A workshop fence is clamped by two M12 screws that the operator tightens by hand, without a spanner. Each screw needs a cross handle.

- The screw's head is 22 mm in diameter, with an 8 mm reamed hole straight through it, square to the axis.
- The handle must stay in the head for good and not slide.
- Each screw should reach about 2 kN of clamping force with no more than 100 N at the handle's tip.
- A full turn must stay within 90 mm of the screw's axis, to miss the other clamp.
- Bare hands, wood dust.
- 2,400 a year, two for each machine.

For 2 kN in an M12 thread the torque is about 0.2 x 12 x 2000 = 4.8 N m. A tip 58 mm from the axis needs 83 N for that, and it stays well inside the 90 mm swing.

The bar is 75 mm long, so 17 mm remains on the other side of the axis. That fills the 22 mm head and leaves 6 mm showing.

Free-cutting steel is cheap to turn and strong enough. With 100 N at the tip, the bending at the edge of the head is 100 x 47 = 4.7 N m, or 94 N/mm² in an 8 mm bar.

The diameter is 8.03 mm over the zinc for a press fit in the reamed hole, so no pin or thread is needed. A coat of about 0.007 mm adds twice that to the diameter, so the bar is ground to 8.015 mm before plating. Both ends have 1 mm chamfers, which lead the bar into the hole and spare the hand. Zinc plating keeps off rust.

CAD program (OpenSCAD, mm):

```openscad
// Tommy bar.

$fn = 96;

TOMMY_D = 8;
TOMMY_L = 75;
TOMMY_TAIL = 17;

// A shaft with its outer corners chamfered.
module shaft(d, length, edge = 0.5) {
    r = d / 2;
    rotate_extrude()
        polygon([
            [0, 0],
            [r - edge, 0],
            [r, edge],
            [r, length - edge],
            [r - edge, length],
            [0, length]
        ]);
}

translate([0, 0, -TOMMY_TAIL])
    shaft(TOMMY_D + 0.03, TOMMY_L, 1);
```
